This case holds a frameless servo motor behind the gear of a robot joint. From the gear's rear face, the gear offers a 120 mm recess 1.8 mm deep, and two M4 threads on a 155 mm circle. Twelve M6 screws on a 157 mm circle come through the gear into the housing's shoulder, which starts at 8 mm; the housing's bore is 170 mm before the shoulder and 142 mm inside it. A 4 mm dowel on the 157 mm circle sets the angle. The stator is 127 mm across, its stack lies from 18 to 66 mm, and its leads leave rearwards in a bundle under 12 mm wide. The shaft needs a 35 x 47 x 7 mm bearing ending at 13 mm, and a 35 x 42 x 4 mm seal against the gear's grease. A rear plate closes the case at 71 mm. The gear's reaction peaks at 1,080 N·m. 600 a year.

Bearing, seal, stator and gear pilot must share one axis, so I turn the case from 6061-T6, which also carries the motor's heat to the housing.

An 8 mm flange is clamped between gear and housing. With 9 kN in each M6 screw and a friction of 0.15, the joint holds 12 x 9 x 0.15 x 78.5 mm = 1,270 N·m, above the 1,080 N·m peak. A 1.5 mm high pilot centres the case in the gear. Two countersunk M4 screws hold the pair together until it is in the housing.

The front wall takes the seal from one side and the bearing from the other, with a lip between them. The stator is bonded into a 127 mm bore against a 1.5 mm step. The wall round it is 6 mm, enough for four M3 threads for the rear plate, and its 139 mm outside clears the housing's shoulder by 1.5 mm. A notch 12 mm wide and 6 mm deep in the rear rim lets the leads out.

CAD program (build123d, mm):

```python
"""Motor case 45. z runs rearwards, and the gear's rear face lies at z = 66."""

import math
from functools import cache
from typing import NamedTuple
from build123d import *

PILOT = 0.045  # a side, off the shaft: the large spigots
CENTRING = 0.005  # a side, off the shaft: the motor's pilot in its gear
LEAD_IN = 0.5
JOINT_GAP = 0.5
PITCH = {2.5: 0.45, 3: 0.5, 4: 0.7, 5: 0.8, 6: 1, 8: 1.25, 10: 1.5, 12: 1.75, 16: 2}
CLEARANCE = {2.5: 2.9, 3: 3.4, 4: 4.5, 5: 5.5, 6: 6.6, 8: 9, 10: 11, 12: 13.5}


class Spindle(NamedTuple):
    """What sits on a motor's hollow shaft; radii and lengths"""
    name: str
    journal: float
    bearing: float
    seal: float
    bore: float
    tube: float
    tube_body: float
    tube_bore: float
    brake: float
    output_track: float
    motor_track: float
    post_circle: float
    screw: float
    board: float
    board_flat: float
    flat: float
    case_screw: tuple
    inner_seal: tuple


LARGE = Spindle("large", journal=17.5, bearing=23.5, seal=21, bore=14, tube=12.5, tube_body=13.5, tube_bore=10.5, brake=40,
                output_track=21, motor_track=30, post_circle=45, screw=3, board=60, board_flat=48, flat=16, case_screw=(4, 16), inner_seal=(17, 4))
BEARING_WIDTH, INNER_RING, SEAL_WIDTH, FRONT_WALL, REAR_PLATE = 7, 1.9, 4, 13, 9
END_TURNS = 4
END_FLOAT = 0.1
CASE_PILOT = 1.5
CASE_DOWEL = (4, 10)
READ_HEAD = 0.9
READ_GAP = 0.4


class Barrel(NamedTuple):
    """A crowned barrel about Z, measured from the side port's axis."""
    radius: float
    crown: float
    widest: float
    back: float
    edge: float
    seam: float
    recess: float
    wall: float
    seat: float = 0  # bored for the cap's ribs

    def at(self, z):
        return self.radius - self.crown + math.sqrt(self.crown**2 - (z - self.widest) ** 2)


BARREL_45 = Barrel(radius=94, crown=1500, widest=-15, back=150, edge=14, seam=86, recess=58, wall=6, seat=82)


class Drive(NamedTuple):
    """One size of joint; z runs from the housing's output face toward the cap"""
    size: int
    ratio: int
    spindle: Spindle
    barrel: Barrel
    rim: float
    band: float
    rim_screw: tuple
    spigot: float
    flange: float
    web: float
    gear: float
    race: float
    cup: float
    roller_width: float
    spline_length: float
    cam_width: float
    gear_circle: float
    gear_screw: tuple
    gear_screws: int
    output_circle: float
    output_screw: tuple
    case_flange: float
    case: float
    shoulder: float
    stator: float
    air_gap: float
    stator_length: float
    brake_length: float

    @property
    def spline_z(self):
        return self.flange + 1 + self.roller_width

    @property
    def case_z(self):
        return self.spline_z + self.spline_length

    @property
    def shoulder_z(self):
        return self.case_z + self.case_flange

    @property
    def stator_z(self):
        return self.case_z + FRONT_WALL + 1

    @property
    def plate_z(self):
        return self.stator_z + self.stator_length + 1

    @property
    def brake_z(self):
        return self.plate_z + REAR_PLATE

    @property
    def post_length(self):
        return self.brake_length + 8

    @property
    def board_z(self):
        return self.brake_z + self.post_length

    @property
    def track_z(self):
        return self.board_z - READ_HEAD - READ_GAP

    @property
    def pilot(self):
        return self.cup + 3

    @property
    def spigot_z(self):
        return -JOINT_GAP - self.band - 2


SIZE_45 = Drive(45, 160, LARGE, BARREL_45, rim=91.5, band=13, rim_screw=(5, 16), spigot=83, flange=8, web=10, gear=85, race=66.5, cup=57,
                roller_width=20, spline_length=37, cam_width=20, gear_circle=78.5, gear_screw=(6, 70), gear_screws=12, output_circle=52,
                output_screw=(10, 25), case_flange=8, case=69.5, shoulder=16, stator=63.5, air_gap=41, stator_length=56, brake_length=32)
UP = (0, 0, 1)
DOWN = (0, 0, -1)
ON_BASE = (Align.CENTER, Align.CENTER, Align.MIN)


class Holes(NamedTuple):
    """Like holes: each place is a mouth and the way in. A tapped hole is d = its major diameter, as deep as its thread."""
    places: list
    d: float
    depth: float
    pitch: float = 0
    through: bool = False
    sink: float = 0
    reamed: bool = False


def polar(radius, angle):
    return radius * math.cos(math.radians(angle)), radius * math.sin(math.radians(angle))


def circle_of(radius, count, start=0):
    return [polar(radius, start + 360 * k / count) for k in range(count)]


def axial(points, z, way):
    return [((x, y, z), way) for x, y in points]


def tapped(places, m, depth, through=False, pitch=0):
    return Holes(places, m, depth, pitch or PITCH[m], through)


def cleared(places, m, depth, sunk=False):
    return Holes(places, CLEARANCE[m], depth, through=True, sink=2.24 * m if sunk else 0)


def drill(*patterns):
    for holes in patterns:
        with Locations(*[Plane(at, z_dir=way) for at, way in holes.places]):
            with Locations((0, 0, -1)):
                Cylinder(holes.d / 2, holes.depth + 1 + holes.through, align=ON_BASE, mode=Mode.SUBTRACT)
                if holes.sink:
                    Cone(holes.sink / 2 + 1, 1, holes.sink / 2, align=ON_BASE, mode=Mode.SUBTRACT)
            if holes.pitch and not holes.through:
                Cylinder((holes.d - holes.pitch) / 2, holes.depth + 2 * holes.pitch, align=ON_BASE, mode=Mode.SUBTRACT)


def outline_sketch(points, plane=Plane.XY):
    area = sum(a[0] * b[1] - b[0] * a[1] for a, b in zip(points, [*points[1:], points[0]]))
    with BuildSketch(plane) as sketch:
        Polygon(*(points if area > 0 else points[::-1]), align=None)
    return sketch.sketch


def turned(outline, about=Axis.Z, mode=Mode.ADD):
    """Revolves an outline of (radius, length along the axis)."""
    revolve(outline_sketch(outline, Plane.XZ if about == Axis.Z else Plane.ZX), about, mode=mode)


def chamfered(*points):
    """An outline in which a third number breaks that corner."""
    out = []
    for before, (r, z, *size), after in zip([points[-1], *points], points, [*points[1:], points[0]]):
        for other in (before, after) if size else ():
            step = size[0] / math.dist((r, z), other[:2])
            out.append((r + (other[0] - r) * step, z + (other[1] - z) * step))
        if not size:
            out.append((r, z))
    return out


def block(x, y, z, mode=Mode.ADD):
    """A box between two values on each axis."""
    with Locations(tuple(sum(span) / 2 for span in (x, y, z))):
        Box(*(abs(span[1] - span[0]) for span in (x, y, z)), mode=mode)


def gear_screw_points(drive):
    return circle_of(drive.gear_circle, drive.gear_screws, 180 / drive.gear_screws)


def plate_screw_points(drive):
    return circle_of((drive.case + drive.stator) / 2, 4, 45)


def case_screw_points(drive):
    return circle_of(drive.gear_circle - 1, 2)


def motor_case_outline(drive):
    spindle, z, wall = drive.spindle, drive.case_z, drive.case_z + FRONT_WALL
    lip, stack, floor = spindle.journal + INNER_RING + 0.5, drive.stator_z + END_TURNS, wall - BEARING_WIDTH - END_FLOAT
    return chamfered((spindle.seal, z - CASE_PILOT, LEAD_IN), (drive.pilot - CENTRING, z - CASE_PILOT, 0.3), (drive.pilot - CENTRING, z),
                     (drive.gear - PILOT, z), (drive.gear - PILOT, drive.shoulder_z, 1), (drive.case, drive.shoulder_z),
                     (drive.case, drive.plate_z, 0.3), (drive.stator, drive.plate_z, 0.3), (drive.stator, stack), (drive.stator - 1.5, stack),
                     (drive.stator - 1.5, wall), (spindle.bearing, wall, LEAD_IN), (spindle.bearing, floor), (lip, floor),
                     (lip, z + SEAL_WIDTH), (spindle.seal, z + SEAL_WIDTH))


def motor_case_holes(drive):
    return [cleared(axial(gear_screw_points(drive), drive.case_z, UP), drive.gear_screw[0], drive.case_flange),
            cleared(axial(case_screw_points(drive), drive.shoulder_z, DOWN), drive.spindle.case_screw[0], drive.case_flange, sunk=True),
            Holes(axial([(0, drive.gear_circle)], drive.case_z, UP), CASE_DOWEL[0], drive.case_flange, through=True, reamed=True),
            tapped(axial(plate_screw_points(drive), drive.plate_z, DOWN), drive.spindle.screw, 8)]


LEAD_NOTCH = (12, 6)


@cache
def make_motor_case(drive):
    with BuildPart() as case:
        turned(motor_case_outline(drive))
        block((drive.stator - 3, drive.case + 1), (-LEAD_NOTCH[0] / 2, LEAD_NOTCH[0] / 2), (drive.plate_z - LEAD_NOTCH[1], drive.plate_z), Mode.SUBTRACT)
        drill(*motor_case_holes(drive))
    return case.part


result = make_motor_case(SIZE_45)
```
